On a toy robot each rubber track runs between an inner and an outer rail. Something has to hold the two rails at their distance, and the only way across is through the belt's loop. Design that link.

Datum: the inner rail's pin axis is x = 0 and the rails' top faces are z = 0. Vertical 4.8 mm pins stand at x = 0 and x = 32 mm. They snap into the kit's standard hole: 4.9 mm, counterbored 6.2 by 0.8 mm at both ends, in a piece 7.8 mm deep, on an 8 mm grid.

The belt's upper run crosses between x = 6 and 27, with its lugs 9.4 mm above the rails.

The outer rail puts at most 1.2 N on the far end. A child fits the link by hand and may use it elsewhere in the kit. Two per robot: 120,000 a year.

This is a straight bar with round ends and five holes, 39.5 mm long and 7.5 mm wide. Two holes would do for the rails; the three between them keep the grid, so the piece is useful elsewhere too. At the kit's depth of 7.8 mm, with 0.2 mm of play in the joint, it passes under the belt lugs with 1.4 mm to spare.

The load is small. 1.2 N over 32 mm is 38 N mm, which makes about 2 MPa at a hole, so ABS is ample and stands being dropped.

All the holes run the same way, so a plain two-plate injection mould without slides makes it, the cheapest kind of tool. The sides draft both ways from the middle. Small pockets from both faces core out the solid lumps between the holes and leave a 1.6 mm web, so the faces don't sink.

The part in build123d (millimetres):

```python
"""Track tie. x = 0 is the inner rail's pin axis; z = 0 is the middle of the bar's depth, 4.1 mm above the rails' top faces."""

import math
from build123d import *

PITCH = 8
BEAM = 7.8  # along a hole
FLAT_WIDTH = 7.4
HOLE = 4.9
RECESS, RECESS_DEPTH = 6.2, 0.8
DRAFT, CORE_DRAFT = 1, 0.6
PLAY = 0.1
SIDES = (-1, 1)
CUT = Mode.SUBTRACT


def slope(angle):
    return math.tan(math.radians(angle))


def outline(points, r=0):
    """A polygon, its corners rounded to r."""
    with BuildSketch() as sketch:
        Polygon(*points, align=None)
        if r:
            fillet(sketch.vertices(), r)
    return sketch.face()


def stadium(a, b, width):
    """A bar with round ends about the points a and b."""
    a, b = Vector(*a), Vector(*b)
    with BuildSketch() as sketch:
        with Locations((a + b) / 2):
            SlotCenterToCenter((b - a).length, width, rotation=math.degrees(math.atan2(b.Y - a.Y, b.X - a.X)))
    return sketch.face()


def pad(face, z0, z1, mode=Mode.ADD, draft=DRAFT, on=Plane.XY):
    """Extrudes a sketch from z0 to z1 above the plane; it narrows on the way by its draft."""
    foot = Plane(on.offset(z0).origin, z_dir=on.z_dir * (z1 - z0))
    solid = Solid.extrude(on.offset(z0) * face, on.z_dir * (z1 - z0))
    if draft:
        solid = solid.draft([f for f in solid.faces() if abs(f.normal_at().dot(on.z_dir)) < 0.5], foot, draft)
    add(solid, mode=mode)


def pad_both_ways(face, height, mode=Mode.ADD, draft=DRAFT, on=Plane.XY):
    for side in SIDES:
        pad(face, 0, side * height / 2, mode, draft, on)


def turned(points, mode=Mode.ADD, on=Plane.XY):
    """Revolves a profile of (radius, height) about the plane's normal."""
    return revolve(on * (Plane.XZ * outline(points)), Axis(on.origin, on.z_dir), mode=mode)


def pin_hole():
    """The room of the kit's pin hole along z, with a recess at each end for a pin's collar or barb."""
    floor, top = BEAM / 2 - RECESS_DEPTH, BEAM / 2 + PLAY
    half = [(HOLE / 2 + floor * slope(CORE_DRAFT), floor), (RECESS / 2 - (top - floor) * slope(DRAFT), floor), (RECESS / 2, top), (0, top)]
    with BuildPart() as room:
        turned([(HOLE / 2, 0), *half, *[(r, -z) for r, z in reversed(half)]])
    return room.part


holes = 5

with BuildPart() as pocket:
    pad(outline([(-0.6, 1.4), (0.6, 1.4), (1.4, 2.7), (-1.4, 2.7)]), BEAM / 2, 0.8)
with BuildPart() as beam:
    pad_both_ways(stadium((0, 0), ((holes - 1) * PITCH, 0), FLAT_WIDTH + PLAY), BEAM)
    with Locations([(k * PITCH, 0) for k in range(holes)]):
        add(pin_hole(), mode=CUT)
    with Locations([Pos((k + 0.5) * PITCH, 0) * Rot(x, 0, z) for k in range(holes - 1) for x in (0, 180) for z in (0, 180)]):
        add(pocket.part, mode=CUT)

result = beam.part
```
